A welding robot's torch cable passes through the middle of its last joint. This tube turns with the tool flange and keeps the joint's grease away from the cable. Datum: the flange's rear face; distances run backward unless stated.

- The flange has a 38 mm bore, 24 mm long. A plastic liner's collar needs its last 3 mm.
- That liner, 32.8 mm outside, slides into the tube from the front.
- A hollow shaft with a 39.5 mm bore spins round the tube at 4,700 rpm, from 3 to 54 mm.
- A lip seal for a 38 mm shaft sits in the housing, its lip at 58 mm. The tube is pushed into it from the front, unseen.
- A fixed plastic mouth begins at 63 mm, right behind the seal. A recess in its front, 41 mm across and 8 mm deep, surrounds the tube's end; its floor is at 71 mm.
- The tube turns at 58 rpm in the seal. It is otherwise loaded only by hand, when the cable is changed.
- Grease outside, workshop air inside. 400 a year.

Liner and seal leave little choice of wall: 33 mm inside and 38 mm outside make it 2.5 mm. The spinning shaft then has 0.75 mm of room all round. I turn the tube from stainless 303, so the seal's running face needs no plating to stay free of rust.

The rear end stops at 68 mm, inside the plastic mouth's recess: 3 mm short of its floor, and with 1.5 mm of room or more all round. Its last 5 mm taper to 34.8 mm, a lead-in that opens the seal's lip gently when the tube goes in blind.

At the flange a collar 39.5 mm across and 2 mm long stops the tube against the rear face and still clears the spinning shaft by 1 mm. Ahead of it, 21 mm enter the flange's bore with 0.04 mm of play. Retaining compound fills that gap, so one joint both holds and seals, with no screws in a place that has no room for them.

CAD program (CadQuery, mm):

```python
"""J6 cable tube. z runs forward, toward the tool; the flange's rear face is at z = 130."""

import cadquery as cq

FIT = 0.04  # play of a hub
J6_FACE = 134
J6_SEAL, J6_TUBE = (38, 50, 7), (33, 62, 151)  # the tube's bore, rear and front
J6_CABLE_TUBE = [(J6_SEAL[0] + by, z) for by, z in ((-3.2, J6_TUBE[1]), (0, J6_TUBE[1] + 5), (0, J6_FACE - 6), (1.5, J6_FACE - 6), (1.5, J6_FACE - 4), (-FIT, J6_FACE - 4), (-FIT, J6_TUBE[2] - 1), (-1, J6_TUBE[2]))]
J6_CABLE_TUBE += [(J6_TUBE[0], J6_TUBE[2]), (J6_TUBE[0], J6_TUBE[1])]


def turned_part(outline):
    """A solid about z, from an outline of diameters and heights."""
    return (
        cq.Workplane("XZ")
        .polyline([(d / 2, z) for d, z in outline])
        .close()
        .revolve(360, (0, 0, 0), (0, 1, 0))
    )


result = turned_part(J6_CABLE_TUBE)
```
